Each of a model race car's four wheels turns with its own axle, so four are needed a year. With 0 at the bearing mount's outer face and outward positive, the axle runs in two 3 mm bore bearings, whose inner rings span -17.6 to -15.1 and -1.9 to 0.6 mm, and a 3 mm bore collar holds it from -22.0 to -17.65; outside, a gear (1.6 to 22.5) and a wheel web (22.5 to 26.5) with 4 mm bores are clamped by a washer and an M3 nut that end at 31, inside a rim that ends at 36.5. The gear's inner face has a slot 1.6 wide and 2.6 deep for a Ø1.5 x 8 cross pin, and drives the wheel directly, so the axle mainly bears a landing load of 22 N at 21.5.

Bending decides this part. At the outer bearing, 22 N x 22.2 mm on Ø2.99 gives about 186 MPa. At the cross hole the net section sees about 160 MPa, before any notch effect. 42CrMo4, turned, hardened and ground, leaves a wide margin, and the journals slide into the inner rings.

A Ø6 shoulder, 0.7 mm thick, stops the gear at 1.6. Between it and the bearing, a Ø4 step touches the inner ring only.

The Ø3.97 seat carries gear and web. It tapers off at 26, half a millimetre short of the web's outer face, so the nut clamps the wheel and not the axle. The M3 end runs to 35.5, inside the rim.

A Ø1.6 hole at 3.2 takes the cross pin. With it, the axle can be held by the tyre while the nut is tightened.

The part in CadQuery (millimetres):

```python
"""Axle. Live axle: bearing journal, shoulder, seat for gear and hub, M3 end."""

import cadquery as cq

LEAD_IN = 0.3
SMALL_BEARING = (3, 6, 2.5)  # MF63ZZ: bore, outside, width
FLANGE_T = 0.6
SMALL_JOURNAL = SMALL_BEARING[0] - 0.01
WEB_FROM, WEB_T = 22.5, 4
AXLE_D, AXLE_SEAT_D, AXLE_FLANGE_D, AXLE_FROM, AXLE_TO = 3, 4, 6, -22.5, 35.5
AXLE_FLANGE_T = 0.7
SLIP = 0.03  # taken off shafts that a hub slides on to
WHEEL_GEAR_FROM = 1.6
AXLE_PIN_HOLE = 1.6
AXLE_PIN_IN = 1.6
NOSE_D = 4


def turned(profile):
    """A round piece about Z, from the corners of half its section: diameter, z."""
    points = [(d / 2, z) for d, z in profile]
    return cq.Workplane("XZ").polyline(points).close().revolve(360, (0, 0, 0), (0, 1, 0))


AXLE_SEAT_TO = WEB_FROM + WEB_T - 0.5  # short of the web's face, so that the nut clamps
AXLE_PROFILE = [(0, AXLE_FROM), (AXLE_D - 2 * LEAD_IN, AXLE_FROM), (SMALL_JOURNAL, AXLE_FROM + LEAD_IN), (SMALL_JOURNAL, FLANGE_T), (NOSE_D, FLANGE_T),
                (NOSE_D, WHEEL_GEAR_FROM - AXLE_FLANGE_T), (AXLE_FLANGE_D, WHEEL_GEAR_FROM - AXLE_FLANGE_T), (AXLE_FLANGE_D, WHEEL_GEAR_FROM),
                (AXLE_SEAT_D - SLIP, WHEEL_GEAR_FROM), (AXLE_SEAT_D - SLIP, AXLE_SEAT_TO - 0.5), (3, AXLE_SEAT_TO), (3, AXLE_TO - 0.4), (2.2, AXLE_TO), (0, AXLE_TO)]

pin_hole = (
    cq.Workplane("XZ", origin=(0, 0, WHEEL_GEAR_FROM + AXLE_PIN_IN))
    .circle(AXLE_PIN_HOLE / 2)
    .extrude(AXLE_SEAT_D, both=True)
)

result = turned(AXLE_PROFILE).cut(pin_hole)
```
